Design the piece that carries a 37 mm helical satellite antenna on top of a drone's mast, a tube of 7 mm outside diameter. Seen from the mast's axis, the antenna's flat base has three M3 threads, 6 mm deep, at 12 mm radius and 45°, 165° and 285°, and a 6.3 mm coaxial socket that sticks out 8 mm downward at x = -9, y = -8 mm, where a lead with an 8 mm hexagon nut must be screwed on from below. The antenna weighs 42 g and sees 2 g outdoors; 4,000 a year.

A disc on a short hub does the job, turned in one piece from 6061-T6 bar, with its four off-centre holes drilled in a jig and the surface anodised.

The hub is 10 mm across and 14 mm long, bored 7.1 mm for bonding onto the tube. The bore stops at the disc, so the tube's end finds its own height.

The disc matches the antenna at 37 mm and is 4 mm thick. An M3 × 8 screw then reaches 4 mm into the antenna's 6 mm threads. The coaxial socket gets a 10 mm hole, wide enough for the lead's nut to follow it into the disc. That hole leaves about 2 mm to the hub and 1.5 mm to the rim, which is enough since the load is below 1 N.

The model, in OpenSCAD:

```openscad
// Antenna seat.

$fn = 96;
eps = 0.01;

clear_3 = 3.4;
survey_tube_d = 7;
helix_d = 37;
helix_port = [-9, -8];
helix_screws = [for (k = [0:2]) 12 * [cos(45 + 120 * k), sin(45 + 120 * k)]];

// A round hole up through the seat's plate at each spot.
module drill(d, spots) {
    for (spot = spots)
        translate([spot[0], spot[1], -eps])
            cylinder(d = d, h = 4 + 2 * eps);
}

// Origin on the mast's end.
module antenna_seat() {
    difference() {
        rotate_extrude()
            polygon([
                [0, -14], [5, -14], [5, 0],
                [helix_d / 2 - 1, 0], [helix_d / 2, 1],
                [helix_d / 2, 4], [0, 4]
            ]);
        translate([0, 0, -14 - eps])
            cylinder(d = survey_tube_d + 0.1, h = 14 + eps);
        drill(10, [helix_port]);
        drill(clear_3, helix_screws);
    }
}

antenna_seat();
```
